A server's perforated front door needs something to hold its dust filter against the inner face. The filter is a foam pad, 382 x 100 x 4 mm, and must cover a field of holes 380 x 100 mm. Users change it by hand with the machine running, so air must keep flowing through whatever you draw.

Taking the middle of the hole field as datum, four M3 studs stand at ±120 mm across and ±59.5 mm up. Their weld heads, 7 mm wide and 1 mm high, sit on the door; the threads end 12 mm from it. Knurled nuts, 6.9 mm high with a 6 mm foot, go on them. Disk trays begin 13.8 mm behind the door's inner face. Hinge arms stand 200 mm either side, and beyond 180 mm their tabs begin 53.2 mm above and 52.8 mm below the middle.

The air reaches 40 °C and the plastic must be flame retardant. 3,000 a year.

Trays at 13.8 mm less nuts of 6.9 mm leave 6.9 mm, so I make the frame 6 mm deep: a 2 mm grid and a 4 mm rim that shuts the pad in without squeezing it. Six millimetres of stud remain for the nut.

It is moulded in flame-retardant ABS, in a plain two-plate mould. A sprue near the middle, on a crossing of ribs, fills both ends alike. The rim has 1 degree of draft.

The frame measures 386 x 104 mm, which passes between the hinge tabs. Its 18 windows of 58.5 x 28.5 mm leave three quarters of the face open, and the 5 mm ribs between them keep the foam flat.

The studs lie outside the rim, so four round ears reach out to them. A boss on each ear stops 1 mm short of the rim's edge and stands on the weld head. The nut therefore clamps solid plastic and can't bend the ear.

CAD program (CadQuery, mm):

```python
"""Filter frame. A grid with a rim that shuts the pad in against the door.

The origin is the middle of the grid's face toward the trays; z runs toward the door, whose inner face lies at z = 6.
"""

import cadquery as cq

FILTER, FILTER_DEPTH, FILTER_WALL, FILTER_EARS, STUD_HEAD = (386, 104), 6, 2, (240, 119), (7, 1)


def level(z):
    return cq.Workplane("XY", origin=(0, 0, z))


def rounded(width, height, radius):
    return cq.Sketch().rect(width, height).vertices().fillet(radius)


w, h = FILTER
rim = FILTER_DEPTH - FILTER_WALL

ears = (
    level(0)
    .rarray(FILTER_EARS[0], 1, 2, 1)
    .slot2D(FILTER_EARS[1] + 10, 10, 90)
    .extrude(FILTER_WALL)
)
windows = (
    level(0)
    .rarray(63.5, 33.5, 6, 3)
    .rect(58.5, 28.5)
    .extrude(FILTER_WALL)
    .edges("|Z")
    .fillet(2)
)
grid = level(0).placeSketch(rounded(w, h, 3)).extrude(FILTER_WALL).union(ears).cut(windows)

pocket = level(FILTER_WALL).placeSketch(rounded(w - 3.6, h - 3.6, 1.2)).extrude(rim, taper=-1)
wall = level(FILTER_WALL).placeSketch(rounded(w, h, 3)).extrude(rim, taper=1).cut(pocket)

studs = (
    level(FILTER_WALL)
    .rarray(*FILTER_EARS, 2, 2)
    .circle(STUD_HEAD[0] / 2)
    .extrude(rim - STUD_HEAD[1], taper=1)
)
holes = level(0).rarray(*FILTER_EARS, 2, 2).circle(3.6 / 2).extrude(FILTER_DEPTH)

result = grid.union(wall).union(studs).cut(holes)
```
